In a hoist's load brake, two pawls stop a ratchet. Each swings on a pin fixed in the frame plate, 51 mm from the ratchet's axis. We need 16,000 pins a year.

The plate is 6 mm thick with an 8 mm reamed hole. Measured outward from its outer face, the pawl lies at 12 to 16 mm. It has an 8.25 mm bore, must swing freely and must not slide along the pin. A torsion spring of 13 mm inside diameter is coiled round the pin between plate and pawl. The hand wheel turns 31 mm out. On the inner side, load chain may pass 8 mm from the plate.

At proof load the ratchet holds 28 N m at a tooth radius of 39 mm. Assume that one pawl carries all of it. The pin must not work loose in the plate, since the load hangs on it. Brake dust and damp air are present.

One pawl may have to push with 28 N m / 39 mm = 0.72 kN, 14 mm out from the plate. That bends the pin where it enters the plate: 0.72 kN × 14 mm on 8 mm diameter gives about 200 MPa. C45 hardened to 40 HRC carries this easily.

A 12 mm collar, 12 mm long, does three things. It rests on the plate, sets the pawl's depth and fits inside the spring's coil. The pawl turns on 8 mm beyond it, and a circlip keeps it there with 0.3 mm of end play.

The seat is ground to 8.04 mm for a press fit in the 8 mm hole. A second circlip behind the plate holds the pin if the fit should slacken. The inner end stands out only 2.9 mm, well short of the chain.

A short stepped pin at 16,000 a year suits cold heading, with both clip grooves rolled. Only the press seat needs grinding.

The part in OpenSCAD (millimetres):

```openscad
// Pawl pin. z runs outward from the plane of the load chain; the plate's outer face is at z = 28.

$fn = 96;

END_PLAY = 0.5;
PLATE_IN = 22;
PLATE_T = 6;
PLATE_OUT = PLATE_IN + PLATE_T;
JOURNAL_END = 32;
SEAT_AT = JOURNAL_END + END_PLAY;
SEAT_T = 5;
LINING_T = 2.5;
RATCHET_AT = SEAT_AT + SEAT_T + LINING_T;
PAWL_T = 4;
PAWL_PIN = 8;
PAWL_SEAT = 8.04;
PAWL_COLLAR = 12;

// DIN 471 groove
groove = 7.6;
t = 0.8;
groove_w = t + 0.1;

chamfer = 0.5;
PAWL_CLIPS = [RATCHET_AT + PAWL_T + 0.3, PLATE_IN - 1.2];
start = PAWL_CLIPS[1] - 1.7;
end = PAWL_CLIPS[0] + t + 1.8;

// Outline (r, z) of the pin
PAWL_STUD = [
    [0, start],
    [PAWL_PIN / 2 - chamfer, start],
    [PAWL_PIN / 2, start + chamfer],
    [PAWL_PIN / 2, PAWL_CLIPS[1]],
    [groove / 2, PAWL_CLIPS[1]],
    [groove / 2, PAWL_CLIPS[1] + groove_w],
    [PAWL_PIN / 2, PAWL_CLIPS[1] + groove_w],
    [PAWL_PIN / 2, PLATE_IN],
    [PAWL_SEAT / 2, PLATE_IN],
    [PAWL_SEAT / 2, PLATE_OUT],
    [PAWL_COLLAR / 2, PLATE_OUT],
    [PAWL_COLLAR / 2, RATCHET_AT],
    [PAWL_PIN / 2, RATCHET_AT],
    [PAWL_PIN / 2, PAWL_CLIPS[0]],
    [groove / 2, PAWL_CLIPS[0]],
    [groove / 2, PAWL_CLIPS[0] + groove_w],
    [PAWL_PIN / 2, PAWL_CLIPS[0] + groove_w],
    [PAWL_PIN / 2, end - chamfer],
    [PAWL_PIN / 2 - chamfer, end],
    [0, end],
];

rotate_extrude()
    polygon(PAWL_STUD);
```
